Cables and hoses, in bundles of 32 and 35 mm that twist up to 170° either way, drop through the slewing joint of a robot arm, and this part keeps them off a hollow gear shaft that spins round them at up to 620 rpm. With the frame's flat top face as zero, the part sits in a 120 mm bore that runs 20 mm down; the shaft's 132 mm bore reaches from 22 to 262 mm below and flares over its last 22 mm, while the top face is free to 160 mm across. The part turns with the frame and bears only the rubbing and tug of the bundles, at 5 to 40 °C; 1,000 are needed a year.

The bundles twist and slide on this part all its life, so it is acetal, which runs against cable jackets without grease. It is a plain round shape, and turning needs no mould.

The outside is 119.7 mm, a slip fit in the frame's bore, and leaves 6.15 mm all round to the spinning shaft. The 110 mm bore leaves a wall of 4.85 mm and takes both bundles side by side, 67 mm together, with room to twist. The tube reaches 254 mm down. At that depth the shaft has already flared to about 160 mm, so the bundles leave the tube well clear of it.

A flange of 154 by 8 mm rests on the frame, held by four M5 screws on a 138 mm circle. The bore's edges are chamfered by 4 mm at the top and 2 mm at the bottom, where the bundles bend over them.

CAD program (CadQuery, mm):

```python
"""Protection tube. It stands upright along z; the frame's top face, the brief's zero, lies at z = 380."""

import cadquery as cq

CLEARANCE = {5: 5.5}

TURNTABLE_TOP = 380
GUARD_TUBE, GUARD_FLANGE, GUARD_FOOT = 120, 8, 126

top = TURNTABLE_TOP + GUARD_FLANGE
outside = [
    ((GUARD_TUBE - 0.3) / 2 - 1.5, GUARD_FOOT),
    ((GUARD_TUBE - 0.3) / 2, GUARD_FOOT + 1.5),
    ((GUARD_TUBE - 0.3) / 2, TURNTABLE_TOP),
    (154 / 2, TURNTABLE_TOP),
    (154 / 2, top - 0.5),
    (154 / 2 - 0.5, top),
]
bore = [
    (110 / 2 + 2, GUARD_FOOT),
    (110 / 2, GUARD_FOOT + 2),
    (110 / 2, top - 4),
    (110 / 2 + 4, top),
]

blank = cq.Workplane("XZ").polyline(outside + bore[::-1]).close().revolve(360, (0, 0, 0), (0, 1, 0))

result = (
    blank.faces(">Z")
    .workplane(origin=(0, 0, top))
    .polarArray(138 / 2, 0, 360, 4)
    .hole(CLEARANCE[5], GUARD_FLANGE + 1)
)
```
